Two M12 studs pull on the inner wall of a rectangular frame tube, 6 mm thick, and squeeze a transformer's core. This part lies inside the tube and spreads their pull over that wall. Heights are from the tube's underside: one stud is at 73 mm; the other is at 32 mm, 24 mm nearer the tube's end. The stud nearer the coils in height takes 12 kN and the other 8 kN. The coils stand above the frame's lower tubes and below its upper ones, so the 12 kN is at 73 mm in the lower tubes and at 32 mm in the upper. Each has a 24 mm washer. The tube is 38 × 88 mm inside and open at its end. In the upper tubes an M10 screw rises through the tube's floor to 15 mm, its axis 10 mm from the wall and 6 to 14 mm from the studs' midpoint toward the tube's middle. Both ends of the frame, which are opposite hands, need it: 2,400 a year.

Washers alone would press 20 kN into two small rings of a 6 mm wall. A flat S355 plate 10 mm thick, 76 × 80 mm, spreads that over about 5,300 mm², or 4 MPa on average. It is laser cut, tumbled and zinc plated.

The 80 mm height leaves 8 mm in the tube, so the plate slides in from the end without catching the inside corners. Its two 13.5 mm holes follow the studs.

The M10 screw would run into the lower corner toward the tube's middle, so a notch 40 × 12 mm is cut there. The notch's top lies 22 mm above the tube's underside, 7 mm over the screw's tip, and about 4 mm of steel remains beside the nearer washer. All outline corners are rounded to 5 mm.

The plate has no front or back. Turned over, it serves the opposite end of the frame, so one cutting file covers all eight.

CAD program (CadQuery, mm):

```python
"""Stud plate. Lies inside a clamp and spreads the pull of two yoke studs over its wall; the notch clears a pressure screw.
The origin is the middle of one face, 50 above the underside of the clamp, which is the frame's tube; y is up and x points to the tube's near end."""

import cadquery as cq

CLAMP_H = 100
STUD_PAIR = ((435, 73), (459, 32))  # from the frame's middle, and above the clamp's underside; the one nearer the coils in height is set to 12 kN and the other to 8, against the roll from the coils' pressure
STUD_PLATE_X = sum(x for x, _ in STUD_PAIR) / 2
STUD_PLATE_L, STUD_PLATE_H, STUD_PLATE_T, STUD_PLATE_R, STUD_PLATE_NOTCH = 76, 80, 10, 5, (40, 12)
CLEAR = {6: 6.6, 8: 9, 10: 11, 12: 13.5}  # clearance holes

notch = (
    cq.Workplane("XY")
    .box(*STUD_PLATE_NOTCH, STUD_PLATE_T, centered=False)
    .translate((-STUD_PLATE_L / 2, -STUD_PLATE_H / 2, 0))
)

result = (
    cq.Workplane("XY")
    .box(STUD_PLATE_L, STUD_PLATE_H, STUD_PLATE_T, centered=(True, True, False))
    .cut(notch)
    .edges("|Z")
    .fillet(STUD_PLATE_R)
    .faces(">Z")
    .workplane(origin=(0, 0, 0))
    .pushPoints([(x - STUD_PLATE_X, z - CLAMP_H / 2) for x, z in STUD_PAIR])
    .hole(CLEAR[12])
)
```
